- What it does: rests on the back of the hand and passes a wrist exoskeleton's push to it, while sliding and swivelling under the exoskeleton's arm.
- Datum: the arm's underside, on its centreline, above the middle of the hand strap; x to the elbow, y across, z out of the hand, mm.
- Arm: floor 2 thick, with a slot 7.5 wide and 25.2 long. Needed in it: 15 of slide and 20° of swivel each way, both ending on the slot's walls; pivot at x 5.
- Above the floor: a loose disc, underside z 2.25, that must turn with this part. One M3 screw from above holds it.
- Straps: one each side, 20 wide and 1 thick, sewn round the part; together they pull with up to 50 N.
- Foam pad under the middle, 3 thick.
- Sweat; 1,000 a year.

The post, the plate and the strap bars can be one PA6-GF30 moulding. The plate is 2.2 mm thick: flat in the middle, then bent down by 18° on each side to follow the hand.

The post is a lozenge, 7.2 wide and 10 long. Its round middle turns in the slot, its flanks meet the slot's walls to end the swivel, and its ends stop the slide. It enters 1.15 mm into the disc and so keys it. A 4 mm insert is longer than the post is high, so its hole runs down into the plate and leaves 1.2 mm of floor.

Each wing has a slot of 21 × 3 mm for its strap, and small ears keep the strap from creeping sideways. The slot leaves a strip of plate 3 mm wide in front of it and one of 7.5 mm behind. The strap's middle lies 12 mm from the middle of the front strip and 14.25 mm from that of the rear one, so of 25 N the front strip takes up to 25 × 14.25 / 26.25 = 13.6 N. With that at the wing's tip, 12.3 mm out, it sees 167 / 2.42 = 69 MPa. Moist PA6-GF30 breaks at about 100 MPa, so the strip holds, but only by a factor of 1.4.

CAD program (build123d, mm):

```python
"""Hand plate."""

import math
from collections import namedtuple
from build123d import *

RIB_DRAFT = 0.6
M2_SEAT = 3
M3_SEAT = 4
INSERT_LENGTH = 4
CHAMFER = 0.3
RAIL_FLOOR = 2
PIVOT_X, PIVOT_D, PIVOT_LENGTH, PIVOT_FLANK = 5, 7.2, 10, 17.5       # its post is a lozenge, whose flanks end the swivel in the rail's slot
SLIDER_LIFT = 0.25
SLIDER_PAD = (5, 3, 2)
SLIDER_PAD_SQUEEZE = 0.6
SLIDER_RECESS = SLIDER_PAD[2] - SLIDER_PAD_SQUEEZE - SLIDER_LIFT
PLATE_THICK, PLATE_FRONT, PLATE_REAR, PLATE_FLAT, PLATE_BEND = 2.2, -13.5, 18, 6.5, 10
WING_ANGLE, WING_LENGTH, WING_SLOT_Y = 18, 15.5, 13.5
EAR_X, EAR_WIDTH, EAR_HEIGHT, EAR_FROM = 12, 2.5, 2, 7
STRAP_SLOT = (21, 3)


def tan(degrees):
    return math.tan(math.radians(degrees))


def polar(radius, degrees, centre=(0, 0)):
    return (centre[0] + radius * math.cos(math.radians(degrees)), centre[1] + radius * math.sin(math.radians(degrees)))


def level(z):
    return Plane.XY.offset(z)


def insert_seats(places, z, depth, diameter=M2_SEAT):
    """Tapered holes for inserts, from z upward."""
    with BuildPart() as seats:
        with Locations([(x, y, z) for x, y in places]):
            Cone(diameter / 2, diameter / 2 - depth * tan(RIB_DRAFT), depth, align=(Align.CENTER, Align.CENTER, Align.MIN))
    return seats.part


Run = namedtuple("Run", "start end heading")


def runs(course, shift=0, lead=None, tail=None):
    """The straights of a band that passes circles (u, v, radius), positive for a left turn, moved left by shift.
    With lead and tail, the first and last circles only aim the band, and its ends are that long."""
    out = []
    for (u0, v0, r0), (u1, v1, r1) in zip(course, course[1:]):
        heading = math.degrees(math.atan2(v1 - v0, u1 - u0) - math.asin((r1 - r0) / math.hypot(u1 - u0, v1 - v0)))
        out.append(Run(polar(shift - r0, heading + 90, (u0, v0)), polar(shift - r1, heading + 90, (u1, v1)), heading))
    if lead:
        out[0] = out[0]._replace(start=polar(-lead, out[0].heading, out[0].end))
    if tail:
        out[-1] = out[-1]._replace(end=polar(tail, out[-1].heading, out[-1].start))
    return out


def band_edge(course, shift, lead=None, tail=None):
    straights = runs(course, shift, lead, tail)
    with BuildLine() as edge:
        for run in straights:
            Line(run.start, run.end)
        for before, after in zip(straights, straights[1:]):
            TangentArc(before.end, after.start, tangent=polar(1, before.heading))
    return edge.line, straights[0].start, straights[-1].end


def band(course, thickness, lead=None, tail=None, left_course=None):
    """The section of a band. Its left face may follow a course of its own."""
    left, left_start, left_end = band_edge(left_course or course, thickness / 2, lead, tail)
    right, right_start, right_end = band_edge(course, -thickness / 2, lead, tail)
    with BuildSketch() as section:
        with BuildLine():
            add([left, right])
            Line(left_start, right_start)
            Line(left_end, right_end)
        make_face()
    return section.sketch


def pivot_outline(play=0):
    """The hand plate's post: round where it turns in the rail's slot, with four flanks that run out to its ends."""
    half = (PIVOT_D + play) / 2 / math.cos(math.radians(PIVOT_FLANK))
    with BuildSketch() as outline:
        Polygon((half / tan(PIVOT_FLANK), 0), (0, half), (-half / tan(PIVOT_FLANK), 0), (0, -half), align=None)
        fillet(outline.vertices().filter_by_position(Axis.X, -1, 1), (PIVOT_D + play) / 2)
        Circle((PIVOT_LENGTH + play) / 2, mode=Mode.INTERSECT)
    return outline.sketch


PLATE_BEND_Z = -0.05 - PLATE_THICK / 2 - PLATE_BEND
SLIDER_Z = RAIL_FLOOR + SLIDER_LIFT
PIVOT_TOP = SLIDER_Z + SLIDER_RECESS


def on_wing(side, along, out=0, radius=0):
    """A circle on the hand plate's wing: along it from the bend, and out of its middle."""
    y, z = polar(along, -WING_ANGLE, polar(PLATE_BEND + out, 90 - WING_ANGLE, (PLATE_FLAT, PLATE_BEND_Z)))
    return (side * y, z, radius)


def plate_course(length=WING_LENGTH):
    return [on_wing(-1, length), (-PLATE_FLAT, PLATE_BEND_Z, -PLATE_BEND), (PLATE_FLAT, PLATE_BEND_Z, -PLATE_BEND), on_wing(1, length)]


tip = on_wing(1, WING_LENGTH)[0]
with BuildPart() as plate:
    extrude(Plane.YZ * band(plate_course(WING_LENGTH + 2), PLATE_THICK), PLATE_REAR + 1, both=True)
    with BuildSketch(level(-2 * PLATE_BEND)):
        with Locations(((PLATE_FRONT + PLATE_REAR) / 2, 0)):
            RectangleRounded(PLATE_REAR - PLATE_FRONT, 2 * tip, 3)
        with Locations([(0, s * WING_SLOT_Y) for s in (-1, 1)]):
            RectangleRounded(*STRAP_SLOT, 0.6, mode=Mode.SUBTRACT)
    extrude(amount=3 * PLATE_BEND, mode=Mode.INTERSECT)
    for side in (-1, 1):                    # ears that keep the strap in place
        y, z, _ = on_wing(side, (EAR_FROM + WING_LENGTH - 2) / 2, PLATE_THICK / 2 - 0.2)
        with BuildSketch(Plane(Location((0, y, z), (-side * WING_ANGLE, 0, 0)))):
            with Locations([(s * EAR_X, 0) for s in (-1, 1)]):
                SlotOverall(WING_LENGTH - 2 - EAR_FROM, EAR_WIDTH, rotation=90)
        extrude(amount=EAR_HEIGHT + 0.2, taper=WING_ANGLE + 3)
    extrude(pivot_outline().moved(Pos(PIVOT_X, 0, -1)), 1 + PIVOT_TOP)
    chamfer(plate.faces().sort_by(Axis.Z)[-1].edges(), CHAMFER)
    with Locations(Location((PIVOT_X, 0, PIVOT_TOP), (180, 0, 0))):
        add(insert_seats([(0, 0)], 0, INSERT_LENGTH + 0.4, M3_SEAT), mode=Mode.SUBTRACT)

result = plate.part
```
